Job: drive the hollow input sleeve of a robot's base reducer, with a cable tube of 90 mm diameter passing through the middle.

Take the sleeve's top face as z = 0, on the turning axis. The sleeve is 131.94 mm outside and 94 inside, with six M8 threads, 16 deep, on a circle of 114. A spur idler meshes at a centre distance of 181.25 mm: module 2.5, 20°, 41 teeth, no profile shift, its face from z = −3 to +21. The room round the gear is open from z = −25 to +27, to a radius of 160.

Peak torque is 210 N m either way, at up to 910 rpm, in an oil bath. Backlash here shows at the robot's arm, so the teeth must run true. Yearly need: 1,000.

The centre distance fixes the teeth: 2 x 181.25 / 2.5 − 41 = 104, with a tip diameter of 265 mm. I match the idler's 24 mm face. At peak the tooth force is 210 / 0.130 = 1.6 kN, or 67 N per mm of width, which is light for case-hardened 16MnCr5.

The blank is turned, drilled and hobbed, then hardened. Hardening distorts a ring of this size, so the locating recess is ground afterwards and the flanks after that.

The recess, 132 mm wide and 3 deep, drops over the sleeve's outside and centres the gear. The bore is 94, as in the sleeve, and leaves 2 mm round the cable tube.

Six M8 screws sit in counterbores 9 mm deep, so their heads end 1 mm below the face. Under each head 12 mm of steel remains.

The model, in build123d:

```python
"""Centre gear; z = 0 is its lower face, 3 mm below the sleeve's top face."""

import math
from functools import cache
from types import SimpleNamespace as Sizes
from build123d import *

CLEARANCE = {3: 3.4, 4: 4.5, 5: 5.5, 6: 6.6, 8: 9, 10: 11, 12: 13.5, 16: 17.5, 24: 30}
COUNTERBORE = {4: 8, 5: 10, 6: 11, 8: 15, 10: 18, 12: 20}
BACKLASH = 0.1


def polar(radius, angle, centre=(0, 0)):
    return centre[0] + radius * math.cos(math.radians(angle)), centre[1] + radius * math.sin(math.radians(angle))


def ring(circle, count, phase=0.5):
    """Evenly spaced spots on a circle of that diameter; phase in pitches."""
    return [polar(circle / 2, 360 * (k + phase) / count) for k in range(count)]


def face(way, x=0, y=0, z=0):
    """A face through a point; way points out of the metal."""
    sign, axis = int(way[0] + "1"), "XYZ".index(way[1])
    return Plane((x, y, z), x_dir=(0, 1, 0) if axis == 0 else (1, 0, 0), z_dir=[sign * (k == axis) for k in range(3)])


def on(plane, spots=((0, 0),), lift=0):
    return [Location(plane) * Pos(u, v, lift) for u, v in spots]


TURN = Sizes(flange=396, body=330, carrier=290, length=118, band=(82, 106), case=ring(366, 16, 0.62), case_size=12, cord=3,
             out=ring(230, 12), out_size=16, spigot=(150, 8), hole=(132, 20), ratio=39, torque=(2550, 6370), kg=(26, 32, 4),
             case_dowels=(10, [(183, 0)]), out_dowels=(10, [(115, 0)]))
TURN_MODULE = 2.5
TURN_TEETH = (22, 41, 104)
TURN_GEAR_WIDTH = 24
SLEEVE_BORE = 94
SLEEVE_SCREWS = ring(114, 6)


def broken(profile, edge=0.5):
    """A turned profile (r, z) with its square outside corners chamfered."""
    area = sum(a[0] * b[1] - b[0] * a[1] for a, b in zip(profile, profile[1:] + profile[:1]))
    out = []
    for a, b, c in zip(profile[-1:] + profile[:-1], profile, profile[1:] + profile[:1]):
        u, v = Vector(*b) - Vector(*a), Vector(*c) - Vector(*b)
        if b[0] > 0 and u.cross(v).Z * area > 0 and abs(u.dot(v)) < 1e-6 and min(u.length, v.length) > 2 * edge:
            out += [tuple(Vector(*b) - u.normalized() * edge)[:2], tuple(Vector(*b) + v.normalized() * edge)[:2]]
        else:
            out.append(b)
    return out


def stepped(*steps):
    """One side of a turned profile from (diameter, from z, to z)."""
    return [(d / 2, z) for d, *ends in steps for z in ends]


def turned(profile, rounds=()):
    """A profile (r, z) revolved about z; rounds: (corner, radius)."""
    with BuildPart() as part:
        with BuildSketch(Plane.XZ) as section:
            with BuildLine():
                Polyline(*profile, close=True)
            make_face()
            for corner, radius in rounds:
                fillet(section.vertices().sort_by_distance((*profile[corner], 0))[0], radius)
        revolve(axis=Axis.Z)
    return part.part


def sleeve(*steps, edge=0.5):
    """The section of a hollow turned piece: up the outside, and back down the bore."""
    return broken(stepped(*steps), edge)


@cache
def counterbored(size, sunk, depth, clear=0):
    return turned([(0, clear), *stepped((COUNTERBORE[size], clear, -sunk), (CLEARANCE[size], -sunk, -depth)), (0, -depth)])


def sink(tool, plane, spots=((0, 0),)):
    """Takes a cut out of the piece in hand, at each spot of a face."""
    with Locations(*on(plane, spots)):
        add(tool, mode=Mode.SUBTRACT)


def prism(sketch, plane, low, high, taper=0):
    """A sketch raised from low to high over a face; with taper it narrows on the way."""
    with BuildPart() as part:
        extrude(plane.offset(low) * sketch.face(), high - low, dir=plane.z_dir, taper=taper)
    return part.part


@cache
def teeth(module, count, shift=0):
    """The outline of an involute spur gear of 20 degrees, with a tooth on +x."""
    pitch, pressure = module * count / 2, math.radians(20)
    base, root, tip = pitch * math.cos(pressure), pitch + module * (shift - 1.25), pitch + module * (shift + 1)

    def half_tooth(radius):
        slant = math.acos(min(1, base / radius))
        width = module * (math.pi / 2 + 2 * shift * math.tan(pressure)) - BACKLASH
        return math.degrees(width / 2 / pitch + math.tan(pressure) - pressure - math.tan(slant) + slant)

    radii = [root + (tip - root) * k / 5 for k in range(6)]
    edges = []
    for k in range(count):
        middle, step = 360 * k / count, 360 / count
        rising, falling = ([Vector(*polar(r, middle + side * half_tooth(r))) for r in radii] for side in (-1, 1))
        edges += [Edge.make_spline(rising), Edge.make_three_point_arc(rising[-1], polar(tip, middle), falling[-1]), Edge.make_spline(falling[::-1]),
                  Edge.make_three_point_arc(falling[0], polar(root, middle + step / 2), polar(root, middle + step - half_tooth(root)))]
    return Face(Wire(edges))


def tip_diameter(gear):
    return gear.module * (gear.count + 2 + 2 * gear.shift)


def toothing(module, count, low, high, shift=0):
    return Sizes(module=module, count=count, low=low, high=high, shift=shift)


def toothed(gear):
    """The step of a turned blank that the teeth are cut from."""
    return tip_diameter(gear), gear.low, gear.high


def hob(gear):
    """Cuts the tooth gaps out of the piece in hand."""
    with BuildSketch(Plane.XY.offset(gear.low), mode=Mode.PRIVATE) as gaps:
        Circle(tip_diameter(gear) / 2 + 1)
        add(teeth(gear.module, gear.count, gear.shift), mode=Mode.SUBTRACT)
    add(prism(gaps.sketch_local, Plane.XY, gear.low, gear.high), mode=Mode.SUBTRACT)


TURN_IDLER, CENTRE_GEAR = (toothing(TURN_MODULE, count, 0, TURN_GEAR_WIDTH) for count in TURN_TEETH[1:])
CENTRE_GEAR_SECTION = sleeve(toothed(CENTRE_GEAR), (SLEEVE_BORE, TURN_GEAR_WIDTH, 3), (TURN.hole[0], 3, 0))

with BuildPart() as gear:
    add(turned(CENTRE_GEAR_SECTION))
    sink(counterbored(8, 9, TURN_GEAR_WIDTH), face("+Z", z=TURN_GEAR_WIDTH), SLEEVE_SCREWS)
    hob(CENTRE_GEAR)

result = gear.part
```
